A round pod hangs under a drone's main plate, tied to two mounts. This is the front one. Datum: the plate's underside at the centre of four M3 clearance holes, 19 mm apart across and 21 mm along.

- Pod tube: 120 mm across, with 0.5 mm rubber between it and the mount. Its axis is 79.4 mm below the datum and falls 15 degrees toward the tail.
- A strap, 20 × 1.2 mm, ties the tube up and must not slip off the mount.
- The pod's front rim, 127 mm across, has its rear face 13.1 mm ahead of the datum, measured along the axis. It must keep the pod from sliding aft.
- Another plate's edge lies 17 mm aft of the datum.
- Landing puts 100 N up, or 50 N down, through this mount.
- The screws come from above. Outdoors, dry.
- Yearly need: 3,000.

The space between plate and tube is a wedge, about 13 mm high in front and 21 mm behind. I fill it with one moulded block, 28 mm wide and 30.4 mm long, with a 121 mm seat across its underside. The rear face stays 2 mm clear of the other plate. The front face stands less than 1 mm behind the rim and so stops the pod.

The strap runs through a tunnel, 21 × 2.5 mm, 2.5 mm above the seat. It can't slip off, and two slides that meet in the middle form it.

A solid block would sink as it cools. A cross is cored from above between four corner bosses, down to a floor 2.5 mm over the tunnel, and the walls are 2.5 mm. The bosses take M3 inserts.

The loads are light: 50 N down is 12.5 N an insert. I choose PA6-GF30 because the bosses and thin floor stay stiff under screw and strap.

The part in build123d (millimetres):

```python
"""Front saddle. The pod's rim stops against its front face.

In airframe coordinates: x to the left, y aft, z up from the main plate's underside; the brief's datum is at (0, -90, 0).
In pod coordinates z runs aft along the pod's axis, and y up from it.
"""

import math
from build123d import *

UP = (Align.CENTER, Align.CENTER, Align.MIN)
INSERT_D = 4
INSERT_LONG = 6
INSERT_SPARE = 1.2
DRAFT = 1
SLIM_DRAFT = 0.5
BOSS_D = 8
CORNER_R = 1.2
ROOT_R = 0.8
NOSE_DOWN, FRAME_HEIGHT = 15, 191.5
AIR = Pos(0, 0, FRAME_HEIGHT) * Rot(NOSE_DOWN, 0, 0)
POD_FRONT, POD_DROP = -120, 100
POD = Plane((0, POD_FRONT, FRAME_HEIGHT - POD_DROP), x_dir=(-1, 0, 0), z_dir=(0, 1, 0)).location
TUBE_D = 120
TUBE_FROM = 12
TUBE_L = 240
TUBE_TO = TUBE_FROM + TUBE_L
RIM_L = 20
TAIL_SOCKET = 12
SADDLE_W = 28
SADDLE_L = 28
SADDLE_WALL = 2.5
LINER_T = 0.5
SADDLE_PLAY = 0.5  # places the rear mount only; this part does not use it
SADDLES_Z = (RIM_L + 2.5, TUBE_TO - TAIL_SOCKET - SADDLE_L - SADDLE_PLAY)
FRONT_SADDLE_Y = (-105.4, -75)
FRONT_SADDLE_SCREWS = [(x, y) for x in (-9.5, 9.5) for y in (-100.5, -79.5)]
POD_STRAP_W, TUNNEL_Y, TUNNEL_H = 20, 63, 2.5


def turned(profile):
    """A body of revolution about z, from points (r, z); a third number rounds that corner."""
    with BuildPart() as part:
        with BuildSketch(Plane.XZ) as section:
            Polygon(*[p[:2] for p in profile], align=None)
            for r, z, radius in (p for p in profile if len(p) > 2):
                fillet(section.vertices().sort_by_distance((r, z, 0))[0], radius)
        revolve(axis=Axis.Z)
    return part.part


def slope(degrees):
    return math.tan(math.radians(degrees))


def insert_hole(length, depth=0):
    """The seat of a heat-set insert, from z = 0 down, with a lead-in; a slimmer pin cores a tall boss on to depth."""
    seat = length + INSERT_SPARE
    mouth, low = (INSERT_D / 2 + (length / 3 - z) * slope(SLIM_DRAFT) for z in (0.3, seat))
    floor = [(low - 0.2, -seat), (low - 0.2 - (depth - seat) * slope(DRAFT), -depth), (0, -depth)] if depth > seat + 1 else [(0, -seat)]
    return turned([(0, 0.1), (INSERT_D / 2 + 0.4, 0.1), (mouth, -0.3), (low, -seat), *floor])


POD_IN_AIR = AIR.inverse() * POD


def saddle_coring():
    """What is cored out of the front saddle from above, in airframe coordinates: a cross between four corner bosses, down to a floor that lies along the pod, and the inserts' holes."""
    def depth(y):
        return (POD_DROP + y * math.sin(math.radians(NOSE_DOWN)) - floor) / math.cos(math.radians(NOSE_DOWN))

    ends, floor, ((x, front), (_, rear)) = FRONT_SADDLE_Y, TUNNEL_Y + TUNNEL_H + SADDLE_WALL, FRONT_SADDLE_SCREWS[-2:]
    with BuildPart() as coring:
        with BuildSketch() as cross:
            with Locations((0, sum(ends) / 2)):
                Rectangle(2 * x - BOSS_D, ends[1] - ends[0] - 2 * SADDLE_WALL)
            with Locations((0, (front + rear) / 2)):
                Rectangle(SADDLE_W - 2 * SADDLE_WALL, rear - front - BOSS_D)
            fillet([v for v in cross.vertices() if abs(v.X) < x and front < v.Y < rear], BOSS_D / 2 - 1)
            fillet([v for v in cross.vertices() if abs(v.X) > x or not front < v.Y < rear], CORNER_R)
        extrude(amount=-depth(ends[1]), taper=DRAFT)
        split(bisect_by=Plane(POD_IN_AIR * Plane.ZX.offset(floor).location), keep=Keep.TOP)
        fillet(max((f for f in coring.faces() if f.normal_at().Z < -0.9), key=lambda f: f.area).edges(), ROOT_R)
        for x, y in FRONT_SADDLE_SCREWS:
            with Locations((x, y)):
                add(insert_hole(INSERT_LONG, depth(y) - 0.5))
    return coring.part


def strap_ways(start, length):
    """From the middle of a saddle out to both sides, for its strap; in pod coordinates."""
    with BuildPart() as ways:
        with BuildSketch(Plane.YZ.offset(start)):
            with Locations((TUNNEL_Y, 0)):
                RectangleRounded(TUNNEL_H, POD_STRAP_W + 1, 0.5, align=(Align.MIN, Align.CENTER))
        extrude(amount=length, taper=-SLIM_DRAFT)
        mirror(about=Plane.YZ)
    return ways.part


with BuildPart() as saddle:
    with BuildSketch():
        with Locations((0, sum(FRONT_SADDLE_Y) / 2)):
            RectangleRounded(SADDLE_W, FRONT_SADDLE_Y[1] - FRONT_SADDLE_Y[0], 2)
    extrude(amount=-SADDLE_L, taper=SLIM_DRAFT)
    with Locations(POD_IN_AIR):
        Cylinder(TUBE_D / 2 + LINER_T, TUBE_L, align=UP, mode=Mode.SUBTRACT)
        with Locations((0, 0, SADDLES_Z[0] + SADDLE_L / 2)):
            add(strap_ways(0, SADDLE_W), mode=Mode.SUBTRACT)
    add(saddle_coring(), mode=Mode.SUBTRACT)

result = saddle.part
```
